On a robot's track wheels, an aluminium disc and a ball bearing sit on the same 20 mm axle, and an M16 nut clamps them together. A spacer has to pass the nut's whole force from the disc's back to the bearing's inner ring, across a gap of 4 mm.

Disc, spacer, inner ring and axle turn together. The inner ring is 28.6 mm in outer diameter; the seal and outer ring beyond it stand still and must not be touched. The disc's hub offers a flat land of 50 mm diameter round its 20 mm bore. Mud and water reach the place. The yearly number is 720.

The two sides ask for different diameters: wide on the soft disc, narrow on the bearing. So the spacer is a stepped ring, turned from C45 bar and zinc plated.

Toward the disc it is 40 mm in diameter. Toward the bearing it has a nose of 27 mm, which stays inside the 28.6 mm ring. The flat areas are 942 and 258 mm², but a flange 3 mm thick does not press evenly out to its rim. The force spreads at about 45°, from 27 to some 33 mm, and so bears mainly on 541 mm²: the aluminium sees about half of the pressure on the bearing ring.

The nose is 1 mm high and holds the wide part that far off the standing seal. The flange takes the other 3 mm of the gap.

The bore is reamed to 20 mm and slides on the axle. The back is faced parallel to the nose in soft jaws, because a wedge here would tilt the disc when the nut is tightened.

The part in FreeCAD (millimetres):

```python
"""Wheel spacer. Hands the nut's force on from the disc's back to the bearing's inner ring"""

import FreeCAD as App
import Part
from FreeCAD import Vector

TRACK_W = 190
B6204 = (20, 47, 14)
DISC_W = 35
DISC_BORE = 20
WHEEL_COLLAR = (25, 84)
WHEEL_SEAT = WHEEL_COLLAR[1] / 2 + B6204[2]  # from the middle to a bearing's outer face


def half_section(points):
    """The face that is revolved about Z, from (radius, z) points."""
    corners = [Vector(r, 0, z) for r, z in points]
    return Part.Face(Part.makePolygon(corners + corners[:1]))


DISC_N = TRACK_W / 2 - DISC_W  # from the track's middle to a disc's back
WHEEL_SPACER_LINE = [(20, WHEEL_SEAT - DISC_N), (20, -1), (13.5, -1), (13.5, 0)]

section = half_section(WHEEL_SPACER_LINE + [(DISC_BORE / 2, 0), (DISC_BORE / 2, WHEEL_SEAT - DISC_N)])
spacer = section.revolve(Vector(0, 0, 0), Vector(0, 0, 1), 360)

result = spacer
Part.show(result)
```
